- Needed: 2 a year.
- Job: lower cross member between the two posts of a robot's upright frame, and lower support of the control panel.
- Posts: upright steel tubes, 30 mm across with 2 mm walls, their axes 228 mm to each side of the middle. The bar's axis crosses theirs at right angles.
- Panel: lies flat against the rear of the posts, so 15 mm behind their axes. It is held here by two threaded bosses, 12 mm across and 30 mm long, 40 mm to each side of the middle and square to the panel.
- Load: half of a 6 kg panel, and a hard push of 150 N on its stop button.
- Surroundings: a dairy, hosed daily.

The panel must touch bar and posts in one plane, so the bar takes the posts' outside diameter: S235 tube, 30 x 2. Taking the whole 150 N at mid-span gives 150 x 456 / 4 = 17 N m, or 15 MPa.

Each end is coped to a saddle that fits round its post, for a fillet weld. Between equal tubes such a saddle would run out into two feather-thin horns at the post's axis. I cut the bar to 444 mm first, which ends the horns 6 mm short of that axis.

Two 12.2 mm holes go through both walls, 40 mm from the middle. Each boss passes right through and can be welded to the tube, so a panel bolt pulls on solid steel and can't crush a 2 mm wall. The 0.2 mm of play lets the bosses be lined up with the panel before welding. The bar is painted with the frame.

The part in build123d (millimetres):

```python
"""Low bar: z runs along it from its middle, x up along the posts, y square to the panel."""

from build123d import *

SIDES = (-1, 1)  # the bar's two ends
TUBE, WALL = 30, 2
POST_Y = 228
COPE_SHORT = 5
PANEL_BOSS_D = 12
PANEL_BOSS_PLAY = 0.2
LOW_BOLTS = 40


def ring(d, wall, z=0):
    with BuildSketch(Plane.XY.offset(z)) as section:
        Circle(d / 2)
        Circle(d / 2 - wall, mode=Mode.SUBTRACT)
    return section.sketch


def cope(z, d, degrees=90):
    """The saddle for a tube d that crosses the axis at z, leaning from it toward +x."""
    with Locations(Location((0, 0, z), (0, degrees, 0))):
        Cylinder(d / 2, 8 * d, mode=Mode.SUBTRACT)


def side_hole(x, z, d, depth):
    """A hole along y, cut to its depth on both sides of y = 0, so that it goes through both walls."""
    with Locations(Location((x, 0, z), (90, 0, 0))):
        Hole(d / 2, depth)


PANEL_BOSS_HOLE = PANEL_BOSS_D + PANEL_BOSS_PLAY
d = TUBE
half = POST_Y
holes = (-LOW_BOLTS, LOW_BOLTS)
hole = PANEL_BOSS_HOLE

with BuildPart() as bar:
    extrude(ring(d, WALL), amount=half - COPE_SHORT - 1, both=True)
    for s in SIDES:
        cope(s * half, TUBE)
    for z in holes:
        side_hole(0, z, hole, d)

result = bar.part
```
